In a lathe's feed gearbox, a keyed shaft carries two sliding gears between the end walls of an iron housing. This part carries one end of the shaft; there is one in each wall.

- The wall is 15 mm thick, with a 16 mm hole right through it.
- The shaft's journal is 9.95 mm in diameter and reaches 8.9 mm into the wall from the inside.
- A gear hub slides to within 0.5 mm of the wall's inner face, so nothing may stand out there.
- The shaft must be held endways, with 0.1 mm of play at each end.
- Oil stands 9 mm below the shaft's axis and the gears throw it about. None may leak out through the hole.
- The shaft turns at about 170 rpm. If the feed jams, the radial load reaches about 850 N.
- We build 1,500 lathes a year, so 3,000 of these.

The part has to be a bearing, an end stop and an oil plug at once, so I make it a blind bush. The 10 mm bore is 9 mm deep and ends in a 3 mm floor. The floor closes the hole in the wall and stops the shaft after 0.1 mm.

It is turned from CuSn12 bronze, which runs well on a steel journal in splashed oil. With the lead-in and the shaft's chamfer taken off, about 8.1 mm of the bore carries load. In a jam that is 850 N / (10 × 8.1 mm²), about 10 N/mm², which is light for this bronze.

The outside is 16.03 mm, a 0.03 mm press in the 16 mm hole, and both ends are chamfered to start it. At 12 mm long it sits flush with the wall's inner face, clear of the sliding hub, and 3 mm below the outer face.

CAD program (OpenSCAD, mm):

```openscad
// Countershaft bush. z = 0 is the wall's outer face, and z points out of the housing.

$fn = 96;

TIGHT = 0.03;
EDGE = 0.4;
BOX_WALL = 15;

outer_d = 16 + TIGHT;
top = -3;
seat_d = 10;
seat_depth = 9;

// Revolves a closed profile of [diameter, z] about z.
module turned(profile) {
    rotate_extrude()
        polygon([for (p = profile) [p[0] / 2, p[1]]]);
}

module countershaft_bush() {
    turned([
        // chamfered outside
        [outer_d - 2 * EDGE, -BOX_WALL],
        [outer_d, -BOX_WALL + EDGE],
        [outer_d, top - EDGE],
        [outer_d - 2 * EDGE, top],
        [0, top],
        // blind seat with its lead-in, open at the bottom
        [0, -BOX_WALL + seat_depth],
        [seat_d, -BOX_WALL + seat_depth],
        [seat_d, -BOX_WALL + EDGE],
        [seat_d + 2 * EDGE, -BOX_WALL]
    ]);
}

countershaft_bush();
```
